A server hangs on its slide by studs that drop into slots. This piece locks the front stud so that the server can't be lifted off by accident. Datum: the seated stud's centre, x rearward, depths below the underside of the slide's web.

- The stud's head is 6.5 mm across and lies 0.4 to 1.4 mm deep. It comes down along the web from above and must lock without a hand.
- Two 3 mm rivets through the web at x 33, y ±4.5.
- The web ends at x -33. A fingertip must reach the release there, between it and the server's wall, which lies 1.2 mm above the web's underside.
- The channel's walls are 22 mm apart. A pin 10 mm wide passes along the middle at 2.6 mm depth.
- Release force at most 25 N; the latch returns by itself.
- 100,000 a year, dry rooms.

With 2.6 mm of depth there is no room for a pivot and a coil spring, so the latch is its own spring: a leaf of 0.8 mm hard 301 stainless strip, stamped and tumbled.

It is riveted at the rear by a root 18.6 mm wide and steps down 0.4 mm, to lie level with the stud's head. The head sits in a 6.9 mm hole. Edges flared at 45 degrees above and below the hole let the falling head push the leaf aside and drop in.

The leaf runs on past the web's front end to a tab 14 mm wide. The tab slopes away from the server and leaves 8.6 mm for a fingertip behind it.

To free the head, the leaf must move 1 mm at the head's rear edge, 24 mm from the root. A 9 mm wide leaf pulled 66 mm from its root needs about 4 N for that. Bends have a 3.2 mm inside radius, four thicknesses, to suit hard strip.

The part in FreeCAD (millimetres):

```python
"""Latch. The seated stud's centre is at x 71, y 0; the web's underside is at z 10.6, and depths run toward -z."""

from math import cos, tan
import FreeCAD as App
import Part
from FreeCAD import Vector

INNER_T = 1.2
TOP_Z = 11.8
INNER_UNDER = TOP_Z - INNER_T
INNER_X = 38
SLOTS_X = (71, 312, 525)
RIVET = 3
HOLE_PLAY = 0.1
LATCH_X = 104
LEAF_RIVETS_Y = (-4.5, 4.5)
LEAF_T, LEAF_R, ROOT_L, ROOT_W = 0.8, 3.2, 12, 18.6
LATCH_W = 9
LATCH_HOLE = 6.9
LATCH_DROP = 0.4
FLARE_L, FLARE_Y, FLARE_RUN, TAB_W, TAB_RUN, TAB_DROP = 12, 6.1, 2.2, 14, 11, 7


def bent(points, normal, width, t, radius):
    """Sheet from the corners of its middle line, width centred on them along normal; radius is inside."""
    edges = []
    # Up the left side of the middle line, then back along the other
    for side in (points, points[::-1]):
        ways = [(b - a).normalize() for a, b in zip(side, side[1:])]
        lefts = [normal.cross(way) * (t / 2) for way in ways]
        start, end = side[0] + lefts[0], side[-1] + lefts[-1]
        for i, corner in enumerate(side[1:-1]):
            into, onward = ways[i], ways[i + 1]
            half_angle = into.getAngle(onward) / 2
            setback = (radius + t / 2) * tan(half_angle)
            a = corner - into * setback + lefts[i]
            b = corner + onward * setback + lefts[i + 1]
            centre = corner + (onward - into).normalize() * ((radius + t / 2) / cos(half_angle))
            middle = centre + (corner - centre).normalize() * (a - centre).Length
            edges.append(Part.LineSegment(start, a).toShape())
            edges.append(Part.Arc(a, middle, b).toShape())
            start = b
        edges.append(Part.LineSegment(start, end).toShape())
        edges.append(Part.LineSegment(end, side[-1] - lefts[-1]).toShape())
    section = Part.Face(Part.Wire(edges))
    section.translate(normal * (-width / 2))
    return section.extrude(normal * width)


def strip(points, width):
    """Sheet bent along x, from (x, z) points."""
    return bent([Vector(x, 0, z) for x, z in points], Vector(0, 1, 0), width, LEAF_T, LEAF_R)


def channel(x, half, length, t, radius):
    """Channel centred at x that is the same on both sides of y = 0."""
    points = [(-y, z) for y, z in reversed(half)] + half
    return bent([Vector(x, y, z) for y, z in points], Vector(1, 0, 0), length, t, radius)


def pierce(body, points, d):
    return body.cut([Part.makeCylinder(d / 2, 100, Vector(x, y, 0)) for x, y in points])


def leaf_root(x):
    plate = Part.makeBox(ROOT_L, ROOT_W, LEAF_T, Vector(x - ROOT_L / 2, -ROOT_W / 2, INNER_UNDER - LEAF_T))
    return plate.makeFillet(2, [e for e in plate.Edges if e.BoundBox.ZLength > LEAF_T / 2])


# The falling nail head lifts a flared edge and drops into the hole; a fingertip behind the tab,
# which stands out of the channel's front end, frees it
root, x = INNER_UNDER - LEAF_T / 2, LATCH_X - ROOT_L / 2
z, knee = root - LATCH_DROP, INNER_X - 1
path = [(knee + 6, z), (x - 5, z), (x - 2, root), (LATCH_X, root)]
tab = [(knee - TAB_RUN, z - TAB_DROP), (knee, z), (knee + 8, z)]
flare = [(FLARE_Y, z), (FLARE_Y + FLARE_RUN, z - FLARE_RUN)]

leaf = strip(tab, TAB_W)
tip_corners = [
    e for e in leaf.Edges
    if e.BoundBox.XMax < knee - TAB_RUN + LEAF_T and e.BoundBox.YLength < LEAF_T
]
leaf = leaf.makeFillet(4, tip_corners)
leaf = leaf.fuse(strip(path, LATCH_W))
leaf = leaf.fuse(channel(SLOTS_X[0], flare, FLARE_L, LEAF_T, LEAF_R))
leaf = leaf.fuse(leaf_root(LATCH_X)).removeSplitter()
leaf = pierce(leaf, [(LATCH_X, y) for y in LEAF_RIVETS_Y], RIVET + HOLE_PLAY)
leaf = pierce(leaf, [(SLOTS_X[0], 0)], LATCH_HOLE)

result = leaf.removeSplitter()
Part.show(result)
```
